- Keeps hands and loose cables out of a belt drive on the front of a robot's upright plate.
- Datum: the screw's axis, on the plate's face; x to the side, y up.
- Driven pulley at (0, 0), 88 mm across; motor pulley at (135, -147), 68 mm across. Both end 71 mm off the face.
- A bearing housing, 116 mm across, surrounds the screw near the face.
- The motor's plate, 15 mm thick, covers x 50 to 220 and y -252 to -42 in its working position.
- Three M6 pillars, 75 mm high, stand at (35, -220), (75, 45) and (195, 45).
- An outer cover lies 86 mm off the face; screw heads must clear it too. Below y -236 it slopes back toward the plate at about 45 degrees. A strip inside it, from x -20 to 20, comes to 80 mm.
- Fitters take the guard off to change the belt.
- Dusty hall; no load but knocks. 120 a year.

A shallow tray closes the drive on five sides. I cut it by laser from 2 mm DC01 and bend a flap down each edge; at 120 a year a drawing die isn't worth having.

The tray measures 290 x 310 mm inside, from x -66 to 224 and y -244 to 66, and 294 x 314 outside. Its inner walls pass the bearing housing by 8 mm and the motor plate's side by 4. The face rests on the 75 mm pillars, 4 mm above the pulleys. Its 2 mm sheet ends at 77 mm, 3 short of the cover's strip. The 6 mm screw heads stand beside that strip and end at 83, inside the 86 allowed. At the lower edge the tray's rounded bend passes the cover's slope by only 1 mm.

The flaps are 74 mm deep and stop 1 mm short of the upright plate. The motor's plate runs out under the lower edge, so that flap is split: one part keeps its full depth, the other is 58 mm deep and passes the plate with 2 mm to spare. The corners stay open by a narrow slit and need no weld.

The model, in build123d:

```python
"""Reach guard. The screw's axis stands at x 0, y 592; z = 0 is the tray's inner face, 75 mm off the upright plate, and z points away from the plate."""

import math
from build123d import *

CLEAR = {3: 3.4, 4: 4.5, 5: 5.5, 6: 6.6, 8: 9, 10: 11, 12: 13.5, 16: 17.5, 20: 22}
GUARD_T = 2
GUARD_H = 75
REACH_GUARD = (290, 310)
REACH_GUARD_AT = (79, 503)
REACH_PILLARS = [(35, 372), (75, 637), (195, 637)]
MOTOR_PLATE_T = 15
UP = (Align.CENTER, Align.CENTER, Align.MIN)
Y = Vector(0, 1, 0)


def wrap(circles, closed=True, inset=0):
    """Lines and arcs that run anticlockwise round circles (x, y, r); a negative r is hollow, and inset moves them inward."""
    pairs = list(zip(circles, circles[1:] + circles[:1] if closed else circles[1:]))
    ways = [math.atan2(b[1] - a[1], b[0] - a[0]) - math.asin((b[2] - a[2]) / math.dist(a[:2], b[:2])) for a, b in pairs]
    on = lambda c, way: Vector(c[0] + (c[2] - inset) * math.sin(way), c[1] - (c[2] - inset) * math.cos(way))
    edges = []
    for k, ((a, b), way) in enumerate(zip(pairs, ways)):
        if a[2] and (closed or k):
            turn = (way - ways[k - 1]) % (2 * math.pi) - 2 * math.pi * (a[2] < 0)
            edges.append(Edge.make_three_point_arc(on(a, ways[k - 1]), on(a, way - turn / 2), on(a, way)))
        edges.append(Edge.make_line(on(a, way), on(b, way)))
    return edges


def round_corners(points):
    """Corners (x, y) or (x, y, radius) as the circles that round them."""
    circles = []
    for k, p in enumerate(points):
        if len(p) == 2:
            circles.append((*p, 0))
            continue
        here = Vector(*p[:2])
        u, v = (here - Vector(*points[k - 1][:2])).normalized(), (Vector(*points[(k + 1) % len(points)][:2]) - here).normalized()
        centre = here + (v - u).normalized() * p[2] / math.sqrt((1 + u.dot(v)) / 2)
        circles.append((centre.X, centre.Y, math.copysign(p[2], u.cross(v).Z)))
    return circles


def strip(circles, thickness):
    """The section of a bent sheet: one face runs round the circles, the other lies to its left."""
    one, other = wrap(circles, False), wrap(circles, False, thickness)
    return Face(Wire([*one, Edge.make_line(one[-1] @ 1, other[-1] @ 1), *other, Edge.make_line(other[0] @ 0, one[0] @ 0)]))


def spots(points, z):
    return Locations(*[(x, y, z) for x, y in points])


def drilled(d, depth=None):
    Hole(CLEAR[d] / 2, depth)


size = REACH_GUARD
centre = REACH_GUARD_AT
pillars = REACH_PILLARS
split = {3: [(None, -35, GUARD_H - 1), (-33, None, GUARD_H - MOTOR_PLATE_T - 2)]}

t = GUARD_T
with BuildPart() as tray:
    with Locations((*centre, 0)):
        Box(size[0] - 2 * t, size[1] - 2 * t, t, align=UP)
    for k in range(4):
        edge, half = Pos(*centre) * Rot(0, 0, 90 * k) * Pos(size[k % 2] / 2, 0), size[1 - k % 2] / 2 - t - 0.5
        for start, end, depth in split.get(k, [(None, None, GUARD_H - 1)]):
            start, end = start or -half, end or half
            flap = Plane.XZ.offset(-start) * strip(round_corners([(t, -depth), (t, t, 2 * t), (-t - 1, t)]), t)
            add(edge * Solid.extrude(flap, Y * (end - start)))
    with spots(pillars, 0):
        drilled(6)

result = tray.part
```
